- Carries one camera inside a sealed eight-sided tube, and goes in from the tube's rear end with the camera already on it.
- Datum: the tube's axis at mid-length; y is up.
- Tube: flat side wall whose inner face is 39 mm from the axis, from y = -25 to 25. Screw holes in it at y = 8, 71 mm before and behind the middle, for countersunk M3 from outside. Screw ribs fill the lower corners up to y = -28.
- Camera: up to 0.3 kg, feet at y = -22. M3 threads 14 mm to either side of the axis, 15 and 55 mm ahead of the middle.
- On one camera of the pair that wall is on the left, on the other on the right.
- The picture must not shake while the robot drives. 60 a year.

An angle does the job: one leg against the side wall, the other under the camera. I cut it from 3 mm 5052, 160 mm long, and make one bend. The floor's top lies at y = -22 and its underside at -25, which clears the ribs.

The 3 mm is there for thread and stiffness. The wall screws get six turns of M3 in the sheet itself, so no nuts are needed in a closed tube. The camera's 3 N, 36 mm out from the leg, bends the floor by 3 × 36³ / (3 × 70 000 × 360) = 0.002 mm.

Left and right would normally mean two parts. Eight camera holes instead of four, mirrored about the middle, let the same sled be turned end for end.

CAD program (OpenSCAD, mm):

```openscad
// Sled.

$fn = 96;
eps = 0.01;

CLEAR_3 = 3.4;
CAMERA_W = 86;
CAMERA_SIDE_WALL = 4;
SLED_SCREW_X = 71;
SLED_SCREW_Z = 8;
SLED_L = 160;
SLED_T = 3;
SLED_FLOOR = -22;
SLED_W = 22;
MODULE_HOLES = [for (x = [-55, -15], y = [-14, 14]) [x, y]];
SIDES = [-1, 1];

wall = CAMERA_SIDE_WALL - CAMERA_W / 2;

function arc(centre, r, from, to, steps = 24) =
    [for (i = [0:steps])
        let (a = from + (to - from) * i / steps)
        centre + r * [cos(a), sin(a)]];

// The section of the bent sheet; the bend's inner radius is the sheet's thickness.
module strip() {
    bend = [wall + 2 * SLED_T, SLED_FLOOR + SLED_T];
    polygon(concat(
        [[wall, SLED_SCREW_Z + 8]],
        arc(bend, 2 * SLED_T, 180, 270),
        [[SLED_W, SLED_FLOOR - SLED_T], [SLED_W, SLED_FLOOR]],
        arc(bend, SLED_T, 270, 180),
        [[wall + SLED_T, SLED_SCREW_Z + 8]]
    ));
}

module sled_screws() {
    for (i = SIDES)
        translate([-CAMERA_W / 2, SLED_SCREW_Z, i * SLED_SCREW_X])
            rotate([0, 90, 0])
                cylinder(d = 3, h = CAMERA_SIDE_WALL + SLED_T + eps);
}

module module_screws() {
    for (hole = MODULE_HOLES, i = SIDES)
        translate([hole[1], SLED_FLOOR - SLED_T - eps, i * hole[0]])
            rotate([-90, 0, 0])
                cylinder(d = CLEAR_3, h = SLED_T + 2 * eps);
}

module sled() {
    difference() {
        linear_extrude(height = SLED_L, center = true)
            strip();
        sled_screws();
        module_screws();
    }
}

sled();
```
